- Seals a terminal box on the flat top of a servo motor against coolant mist and dust, IP65.
- Datum: middle of the box's foot, which is 42 mm square.
- Four M3 screws at ±15.9 mm each way pull the box down. Round each lies a steel ring, 6 mm across and 1.2 mm high, which sets the gap and must touch metal above and below.
- The box is open below: 30 mm square with 12 mm corner radii. Leads and an earth lug fill that opening, which must stay free.
- The motor's body can reach 110 °C in constant fast running.
- The box comes off for repairs and goes back on.
- 3,000 a year.

At 110 °C ordinary nitrile rubber hardens in time, so the sheet is FKM. A flat shape of this size is cut on a steel-rule die, which is cheap at this volume.

The steel rings hold the gap at 1.2 mm. A 1.5 mm sheet is therefore squeezed by a fifth, however hard the screws are pulled.

The outline is 41.4 square, just inside the foot. The opening repeats the box's own, 30 square with 12 mm corners, which leaves a sealing band of 5.7 mm along the sides. The holes are 6.2, so the steel rings drop in freely, with 3.1 mm of rubber between each hole and the opening.

The model, in build123d:

```python
"""Box gasket."""

from build123d import *

GASKET = 1.0
FOOT_GASKET = 1.5
LIMITER_D = 6
BOX_HOLES = 31.8
BOX_FLANGE = 41.4
BOX_FLANGE_CORNER = 4.5
BOX_ROOM = 30
BOX_ROOM_CORNER = 12


def square_of(side):
    return [(sx * side / 2, sy * side / 2) for sx, sy in ((1, 1), (-1, 1), (-1, -1), (1, -1))]


def make_gasket(side, corner, holes, hole_d, opening, opening_corner, thick=GASKET):
    with BuildPart() as gasket:
        with BuildSketch():
            RectangleRounded(side, side, corner)
            RectangleRounded(opening, opening, opening_corner, mode=Mode.SUBTRACT)
            with Locations(*square_of(holes)):
                Circle(hole_d / 2, mode=Mode.SUBTRACT)
        extrude(amount=thick)
    return gasket.part


BOX_GASKET = (BOX_FLANGE, BOX_FLANGE_CORNER, BOX_HOLES, LIMITER_D + 0.2, BOX_ROOM, BOX_ROOM_CORNER, FOOT_GASKET)

result = make_gasket(*BOX_GASKET)
```
